Each end of a gantry bridge stands on a slider of a linear axis. The part between slider and beam is yours.

Datum: middle of the slider's top face; x points toward the bridge's middle, y along the travel.
- The slider has M5 threads, 13 deep, at (±24, ±25), and 5 mm dowels standing 8 mm proud at (±24, 0).
- The beam is 80 mm wide, y = ±40, with its underside at z = 38. At one end of the bridge it covers your part fully, at the other only from x = 23 on.
- Flat plates, 10 mm thick, lie against both sides of beam and part and take M8 screws.
- A steel screw head below the part at (46, 0) trips the limit switches; it needs an M5 thread.

One end carries up to 46 kg and may brake at 20 m/s². Stay within x = -45 and 90. 120 a year.

Braking puts 46 kg x 20 m/s² = 920 N through this joint, so it should be a solid block and not a bracket. I mill it from 6061: 115 x 80 x 38 mm, from x = -35 to 80. The width equals the beam's, so the side plates lie flat on both.

Four M5 screws hold it to the slider from above. Their heads are sunk 8 mm, because the beam covers them afterwards. Two 5 mm dowel holes, 10 deep, put the block back in the same place after service.

Each side has two M8 threads at half height, 72 mm apart and 18 deep, so a plate cannot pivot. The beam is held by those plates, which makes it unimportant that it covers the block only partly at one end. The M5 thread for the switch screw is 12 deep, from below. Every block gets it, so there is one part for all four places.

The model, in FreeCAD:

```python
"""Foot block."""

import FreeCAD as App
import Part
from FreeCAD import Vector

Y = Vector(0, 1, 0)
Z = Vector(0, 0, 1)
BOTH = (-1, 1)
PITCH = {3: 0.5, 4: 0.7, 5: 0.8, 6: 1, 8: 1.25, 10: 1.5, 13.16: 1.337, 20: 2.5}
TAP_DRILL = {3: 2.5, 4: 3.3, 5: 4.2, 6: 5, 8: 6.8, 10: 8.5, 13.16: 11.8, 20: 17.5}
CLEAR = {3: 3.4, 4: 4.5, 5: 5.5, 6: 6.6, 8: 9, 10: 11}
COUNTERBORE = {4: (8, 4.5), 5: (9.5, 5.5), 6: (11, 6.5), 8: (14.5, 9)}  # across, deep
CELL = 40
GIRDER_TOP = 1202
PAD_T = 12
DECK = GIRDER_TOP + PAD_T
MODULE_W = 80
SLIDER_TOP = 96
WING_SCREWS, WING_DOWELS = [(s * 25, t * 24) for s in BOTH for t in BOTH], [(0, -24), (0, 24)]
SWITCH_T = 12
FLAG_Y = (MODULE_W + SWITCH_T) / 2  # a steel screw head passes 1.25 over the limit switches and trips them 3 past the range
BEAM_Z = 1348
FOOT_Z, FOOT_X = DECK + SLIDER_TOP, (-35, 80)
FOOT_LOW = [(x, (FOOT_Z + BEAM_Z) / 2) for x in (-10, 62)]


def block(xs, ys, zs):
    """A box between two values on each axis; a single value is a width about the origin."""
    spans = [sorted(s) if isinstance(s, (tuple, list)) else (-s / 2, s / 2) for s in (xs, ys, zs)]
    return Part.makeBox(*(b - a for a, b in spans), Vector(*(a for a, b in spans)))


def drilled(shape, d, points, way, depth):
    return shape.cut([Part.makeCylinder(d / 2, depth, Vector(*p), way) for p in points])


def tapped(shape, size, points, way, depth):
    """A blind thread, with its tap drill three pitches deeper."""
    shape = drilled(shape, size, points, way, depth)
    return drilled(shape, TAP_DRILL[size], points, way, depth + 3 * PITCH[size])


def counterbored(shape, size, points, way, through, sink=None):
    shape = drilled(shape, CLEAR[size], points, way, through)
    return drilled(shape, COUNTERBORE[size][0], points, way, sink or COUNTERBORE[size][1])


def on_y(y, points):
    return [(x, y, z) for x, z in points]


def about(centre, points):
    return [(centre[0] + u, centre[1] + v) for u, v in points]


foot = block(FOOT_X, 2 * CELL, (0, BEAM_Z - FOOT_Z))
foot = counterbored(foot, 5, [(v, u, BEAM_Z - FOOT_Z) for u, v in WING_SCREWS], -Z, BEAM_Z - FOOT_Z, 8)
foot = drilled(foot, 5, [(v, u, 0) for u, v in WING_DOWELS], Z, 10)  # ISO 2338 dowels
foot = tapped(foot, 5, [(FLAG_Y, 0, 0)], Z, 12)
for s in BOTH:
    foot = tapped(foot, 8, on_y(s * CELL, about((0, -FOOT_Z), FOOT_LOW)), Y * -s, 18)

result = foot.removeSplitter()
Part.show(result)
```
